- An upright plate in a drone's tail. It joins two bulkheads and carries the servo that tilts the tail motor.
- Datum: the servo's output axis; y forward, z up. The output points sideways, square to the plate.
- Bulkheads, each 3 mm thick: facing surfaces at y = 53.5 and -50. Both have slots for 8 mm high tabs at z = -1 and 27.
- The upper skin's inner face is about 40 mm above the datum at the servo.
- Servo: case 40 × 20 mm centred at y = 10; lug holes at y = 34 and -14, z = ±5. It must come out downward, through a cover in the belly.
- Load: 3 N m peak, passed to the tail by a fore-and-aft link on a 14 mm crank that stands at 45° at the ends of travel. That is 300 N, 19 mm to one side of the plate.
- Dry interior, -10 to 60 °C. 150 a year.

The servo's pull has to reach the rear bulkhead by a short path, and the servo must come out without dismantling the tail. I use 3 mm plywood, laser-cut and varnished, with its upper edge bonded along the skin. Two tabs at each end pass through the bulkheads.

The servo's opening is 40.6 mm wide and open at the bottom, so the case slides straight down. The plate stops 13 mm below the servo axis, which leaves the space underneath free.

Four 4.2 mm holes take threaded blind nuts, so the servo can be changed often without wearing the wood.

About 30 mm of plate remains above the opening. The 300 N pull gives 300 / (30 × 3) = 3.3 MPa there, and about 10 MPa more in bending, as it runs 15 mm below the middle of that strip. The link's 19 mm offset also bends the plate sideways, with 300 × 19 = 5700 N mm. Alone, the strip would see 5700 / (30 × 3² / 6) = 127 MPa, which is more than plywood bears. The screwed-on servo case bridges the opening and the skin steadies the upper edge, but this strength and stiffness have to be tested at the servo's full 3 N m.

The part in CadQuery (millimetres):

```python
"""Tail keel, drawn flat: x runs forward and y up. The servo's output axis is at x = -205, y = 11."""

import math
import cadquery as cq

HALF_SPAN = 800
NOSE_Y, TAIL_Y = 403, -343
JOINT_X = 222
LEAD_Y, LEAD_SWEEP = 154, 31.5  # leading edge at the joint
TRAIL_Y, TRAIL_SWEEP = -232, 22.4
WEDGE = 0.1  # slope of the flat rear part of the upper surface
CROWN = 0.68  # share of the chord that is curved
UNDER = 0.7  # depth of the lower surface against the upper one
TIP_X, TIP_RAKE, TIP_END = 694, 126, 801  # the leading edge curves back from TIP_X, by TIP_RAKE at TIP_END
TIP_ROUND = 48  # the section closes over this last stretch of span
CUSP_X, CUSP_SLOPE, CUSP_EASE = 165, 1.8, 90  # the trailing edge runs back into the tail
BODY_HALF, WIDEST_Y = 76, 200
BODY = [
    (TAIL_Y, 30.5, 1.37, 1.17, 20, 0.30),
    (-320, 35, 1.30, 1.0, 21, 0.34),
    (-270, 39.5, 1.24, 0.75, 24, 0.45),
    (-150, 46, 1.15, 0.5, 38, 0.84),
    (-50, 56, 1.00, 0.2, 52, 1.05),
    (50, 67, 0.87, 0.0, 59, 1.10),
    (WIDEST_Y, BODY_HALF, 0.77, 0.0, 62, 1.08),
    (275, 73.5, 0.74, 0.0, 62, 0.99),
    (320, 67, 0.71, 0.0, 58, 0.92),
    (362, 48.5, 0.71, 0.0, 52, 0.90),
    (385, 29.5, 0.73, 0.0, 49, 0.90),
    (NOSE_Y, 0, 0.75, 0.0, 46, 0.90),
]
WALL = 0.7
EDGE = WALL + 0.01  # height of each skin at the trailing edge
SEAM = 0.05  # half of the glue line between two skins
BOND = 0.15  # thickened epoxy between a skin and its frame
PLY = 3
TAB, NUT_HOLE = 16, 4.2
REAR_WALL_Y = -150
TAIL_WALL_Y = -256.5
KEEL_X, KEEL_BOTTOM, KEEL_TABS_Z = -4.5, -2, (10, 38)
TILT_Y = -305
TILT_Z = 11
LINK_LENGTH = 100
TILT_SERVO_LUGS = [(10 + y, z) for y in (24, -24) for z in (5, -5)]  # standard servo, 48 x 10


def tan(degrees):
    return math.tan(math.radians(degrees))


def curve(xs, ys):
    """The natural cubic spline through a column of sizes, as a function."""
    steps = [b - a for a, b in zip(xs, xs[1:])]
    rates = [(b - a) / h for a, b, h in zip(ys, ys[1:], steps)]
    bend = [0.0] * len(xs)
    for _ in range(40):
        for i in range(1, len(xs) - 1):
            bend[i] = (6 * (rates[i] - rates[i - 1]) - steps[i - 1] * bend[i - 1] - steps[i] * bend[i + 1]) / (2 * (steps[i - 1] + steps[i]))

    def value(x):
        i = sum(x >= knot for knot in xs[1:-1])
        t = (x - xs[i]) / steps[i]
        return ys[i] + t * (ys[i + 1] - ys[i]) - t * (1 - t) * ((2 - t) * bend[i] + (1 + t) * bend[i + 1]) * steps[i] ** 2 / 6

    return value


body_y, body_half, *body_columns = zip(*BODY)
half_squared = curve(body_y, [w * w for w in body_half])
aspect, fullness, blend, belly = (curve(body_y, column) for column in body_columns)


def lead(x):
    out = max(abs(x) - TIP_X, 0) / (TIP_END - TIP_X)
    return LEAD_Y - (abs(x) - JOINT_X) * tan(LEAD_SWEEP) - TIP_RAKE * (1 - math.sqrt(max(1 - out * out, 0)))


def trail(x):
    cusp = CUSP_SLOPE * (math.hypot(max(CUSP_X - abs(x), 0), CUSP_EASE) - CUSP_EASE)
    return TRAIL_Y - (abs(x) - JOINT_X) * tan(TRAIL_SWEEP) - cusp


def crown(x, y):
    """0 at the wing's leading edge, 1 where its flat rear part begins."""
    return 1 - max(1 - (lead(x) - y) / (CROWN * (lead(x) - trail(x))), 0) ** 3


def height_squared(x, y):
    """Wing and body, blended into one surface. Negative ahead of the outline."""
    closing = max(1 - (max(abs(x) - HALF_SPAN + TIP_ROUND, 0) / TIP_ROUND) ** 3, 0)
    wing = (WEDGE * max(y - trail(x), 0) * closing) ** 2 * crown(x, y)
    if abs(x) > CUSP_X:
        return wing
    body = aspect(y) ** 2 * (half_squared(y) - x * x) * (1 + max(fullness(y), 0) * (x / 40) ** 2)
    size = blend(y) ** 2
    return max(wing, body) + max(1 - abs(wing - body) / size, 0) ** 3 * size / 6


def height(x, y, side):
    """Distance of the outer surface from the chord plane: side 1 above, -1 below."""
    share = 1 if side > 0 else UNDER + (belly(max(y, TAIL_Y)) - UNDER) * math.exp(-((x / BODY_HALF) ** 4))
    return SEAM + share * math.sqrt(max(height_squared(x, y), 0)) + EDGE * max(crown(x, y), 0)


def normal(x, y, side):
    step = math.copysign(1e-5, x)
    z = height(x, y, side)
    return cq.Vector((height(x - step, y, side) - z) / step, (height(x, y - abs(step), side) - z) / abs(step), side).normalized()


def inner(x, y, side, depth=WALL + BOND):
    """The z of the surface that lies a depth under the outer one. By default: of what is bonded inside a skin."""
    n = normal(x, y, side)
    downhill = math.atan2(n.y, n.x)
    lean = math.degrees(math.acos(abs(n.z)))
    ball = [(depth * math.sin(math.radians(a)), depth * math.cos(math.radians(a))) for a in ([lean] if lean < 20 else range(20, 91, 5))]
    return side * min(height(x + r * math.cos(downhill), y + r * math.sin(downhill), side) - h for r, h in ball)


def evenly(first, last, count):
    return [first + (last - first) * k / count for k in range(count + 1)]


def web(x, places):
    """An upright plate between the skins, laid flat."""
    def edge(side):
        return [(y, side * min(side * inner(x + t, y, side) for t in (PLY / 2, -PLY / 2))) for y in places]

    top, bottom = edge(1), edge(-1)
    return (
        cq.Workplane("XY")
        .moveTo(*top[0])
        .spline(top[1:], includeCurrent=True)
        .lineTo(*bottom[-1])
        .spline(bottom[-2::-1], includeCurrent=True)
        .close()
        .extrude(PLY / 2, both=True)
    )


first, last = REAR_WALL_Y - PLY / 2, TAIL_WALL_Y + PLY / 2
servo_y = TILT_Y + LINK_LENGTH

tabs = (
    cq.Workplane("XY")
    .pushPoints([((first + last) / 2, z) for z in KEEL_TABS_Z])
    .box(first - last + 2 * PLY, TAB / 2, PLY)
)
below = cq.Workplane("XY").box(200, 100, 2 * PLY).translate((servo_y, KEEL_BOTTOM - 50, 0))
servo = cq.Workplane("XY").box(40.6, 60.6, 2 * PLY).translate((servo_y + 10, TILT_Z - 20, 0))  # the servo slides out downward
lug_holes = (
    cq.Workplane("XY", origin=(0, 0, -PLY))
    .pushPoints([(servo_y + y, TILT_Z + z) for y, z in TILT_SERVO_LUGS])
    .circle(NUT_HOLE / 2)
    .extrude(2 * PLY)
)

result = web(KEEL_X, evenly(first, last, 6)).union(tabs).cut(below).cut(servo).cut(lug_holes)
```
